Job: the end plate by which a cross arm bolts to the main beam of a welding positioner. The arm is a 300 mm square steel tube that rises at 17°, so its cut end measures 300 x 314 mm. It is welded centrally to the outer face.

The beam offers a machined pad, 480 wide and about 440 high, centred on the same point. Its M16 threads are at (±190, ±135) and (±148, ±184), with 12 mm dowel holes at (193, 85) and (-193, -85). Cables pass through a 200 mm central hole in the pad.

Worst load is a bending moment of about 5 kN m, when the drive at the arm's far end gives its peak torque, plus 0.65 kN m of twist about the arm. Arms come off for transport, after paint and dowels have had time to stick. The turning axis at the arm's far end must stay true to this joint. Indoor, spatter. 240 a year.

The joint has to be flat after welding, so the plate starts as 25 mm S235, laser cut, and 2 mm is faced off once the arm is welded. It ends at 23 mm. The dowel holes are reamed at that stage too, true to the finished face.

The outline is 445 x 410 mm, which keeps it inside the pad and leaves at least 21 mm from bolt centres to the edge. All eight bolts lie outside the tube, where a spanner reaches their heads.

Taking the lower edge as pivot, 5 kN m puts about 3.6 kN on each of the two highest bolts. An M16 clamps with many times that, so the joint stays closed and stiff.

The 200 mm hole continues the cable passage. Eight further M16 threads, between and outside the clearance holes, take jacking screws that push the arm off its dowels.

CAD program (FreeCAD, mm):

```python
"""Arm flange."""

import FreeCAD as App
import Part
from FreeCAD import Vector


def corners(u, v):
    return [(a * u, b * v) for a, b in ((1, 1), (-1, 1), (-1, -1), (1, -1))]


CLEAR = {3: 3.4, 4: 4.5, 5: 5.5, 6: 6.6, 8: 9, 10: 11, 12: 13.5, 16: 17.5, 20: 22}
FACING = 2  # what is milled off a seat once its weldment is welded and stress-relieved
ARM_FLANGE, ARM_HOLE = (445, 410, 25 - FACING), 200
ARM_BOLTS, ARM_DOWELS = corners(190, 135) + corners(148, 184), [(193, 85), (-193, -85)]
ARM_JACKS = corners(197, 182) + [(0, 184), (0, -184), (193, -85), (-193, 85)]
CENTRE = [(0, 0)]


def rods(d, start, end, at=CENTRE):
    return [Part.makeCylinder(d / 2, end - start, Vector(x, y, start)) for x, y in at]


def slab(width, height, thick, corner):
    box = Part.makeBox(width, height, thick, Vector(-width / 2, -height / 2, 0))
    upright = [e for e in box.Edges if abs(e.CenterOfMass.z - thick / 2) < 1e-6]
    return box.makeFillet(corner, upright)


t = ARM_FLANGE[2]
flange = slab(*ARM_FLANGE, 20)
holes = rods(ARM_HOLE, 0, t)
holes += rods(CLEAR[16], 0, t, at=ARM_BOLTS)
holes += rods(12, 0, t, at=ARM_DOWELS)
holes += rods(16, 0, t, at=ARM_JACKS)

result = flange.cut(holes)
Part.show(result)
```
